In a robot's arm, a motor at the root must turn a small pinion that slides 275 mm along the arm. This part carries the turning from one to the other. Distances run rearward from the rear face of the front bearing.

- Both bearings have 5 mm bores and are 5 mm wide. The front one ends at 0; the rear one lies from 372 to 377 mm and must locate the part lengthwise. Heat must not jam it.
- The pinion is 16 mm long, runs in its own bushes and has a 5.56 mm square hole. It works between 17 and 308 mm.
- A pulley with a 5 mm bore sits from 353 to 369 mm, its set screw at 366 mm.
- A gear with a 5 mm bore sits from 380 to 391 mm, its set screw at 388 mm.
- Torque: 0.18 N m at most. Twist should move the pinion's 6 mm pitch radius by less than 0.1 mm.
- Made 60 times a year.

A sliding drive needs a constant section, and bright square bar comes with one. I take 5.5 mm bar in stainless 303, which turns well, and leave 0.06 mm of play in the pinion's hole.

At 0.18 N m the shear stress in the 5 mm round under the pulley is about 180/24.5 = 7 MPa. Stiffness matters more: 353 mm of bar twists about 0.0064 rad, or 0.04 mm at the pinion's pitch radius.

Both ends are turned round. The rear journal is 5 mm and grips its bearing; the pulley stops against the end of the square at 353 mm. The front journal is 4.99 mm and slides in its bearing. The square starts 1.5 mm behind that bearing, so the shaft can grow.

The front corners are turned to a cone that leads into the pinion. Two flats, 0.5 mm deep, take the set screws, so their burrs don't hold the pulley and gear on the shaft.

CAD program (CadQuery, mm):

```python
"""Square shaft. Brings the Z drive along the arm. The rear bearing locates it and it floats in the front one, from which z runs rearward"""

import cadquery as cq

SIDES = (-1, 1)
LEAD_IN = 0.3
SHAFT_FLAT = 0.5
BELT_W = 6
PULLEY_HUB, FLANGES = 6, 4  # a wheel is so much wider than its belt
IDLER_L = BELT_W + FLANGES
PULLEY_L = PULLEY_HUB + IDLER_L
BEARING_BORE = 5
BEARING_W = 5
SPINE_FRONT = -342
ROOT_Y = 30
ROOT_T = 8
SPACER_L = ROOT_T - BEARING_W
SQUARE = 5.5
JOURNAL_L = 5.5
END_FLOAT = 1.5
CENTRE_HOLE = 1.5
FRONT_JOURNAL = BEARING_BORE - 0.01
Z_PULLEY_Y = ROOT_Y - SPACER_L
INDEX_Y = ROOT_Y + ROOT_T
INDEX_FACE = 5
SQUARE_L, SQUARE_END = Z_PULLEY_Y - PULLEY_L - SPINE_FRONT, INDEX_Y + INDEX_FACE + PULLEY_HUB - SPINE_FRONT
SCREW_FLATS = [[y - SPINE_FRONT + s * 2.25 for s in SIDES] for y in (Z_PULLEY_Y - PULLEY_HUB / 2, INDEX_Y + INDEX_FACE + PULLEY_HUB / 2)]


def turned(profile):
    """A solid of revolution about z from (radius, z) corners."""
    return cq.Workplane("XZ").polyline(profile).close().revolve(360, (0, 0, 0), (0, 1, 0))


r, front = BEARING_BORE / 2, FRONT_JOURNAL / 2
rear = cq.Workplane("XY", origin=(0, 0, SQUARE_L)).circle(r).extrude(SQUARE_END - SQUARE_L).faces(">Z").chamfer(LEAD_IN)
square = cq.Workplane("XY", origin=(0, 0, END_FLOAT)).rect(SQUARE, SQUARE).extrude(SQUARE_L - END_FLOAT)
shaft = (
    cq.Workplane("XY", origin=(0, 0, -JOURNAL_L))
    .circle(front)
    .extrude(JOURNAL_L + SQUARE_L)
    .faces("<Z")
    .chamfer(LEAD_IN)
    .union(square)
    .union(rear)
    .cut(turned([(front, END_FLOAT), (2 * front, END_FLOAT), (2 * front, END_FLOAT + front)]))  # leads into the pinion
    .cut(turned([(0, SQUARE_END), (CENTRE_HOLE / 2, SQUARE_END), (0, SQUARE_END - CENTRE_HOLE / 2)]))
)
for z0, z1 in SCREW_FLATS:  # for the set screws of pulley and gear
    flat = cq.Workplane("XY").box(SQUARE, 2 * SQUARE, z1 - z0, centered=(False, True, False))
    shaft = shaft.cut(flat.translate((r - SHAFT_FLAT, 0, z0)))

result = shaft
```
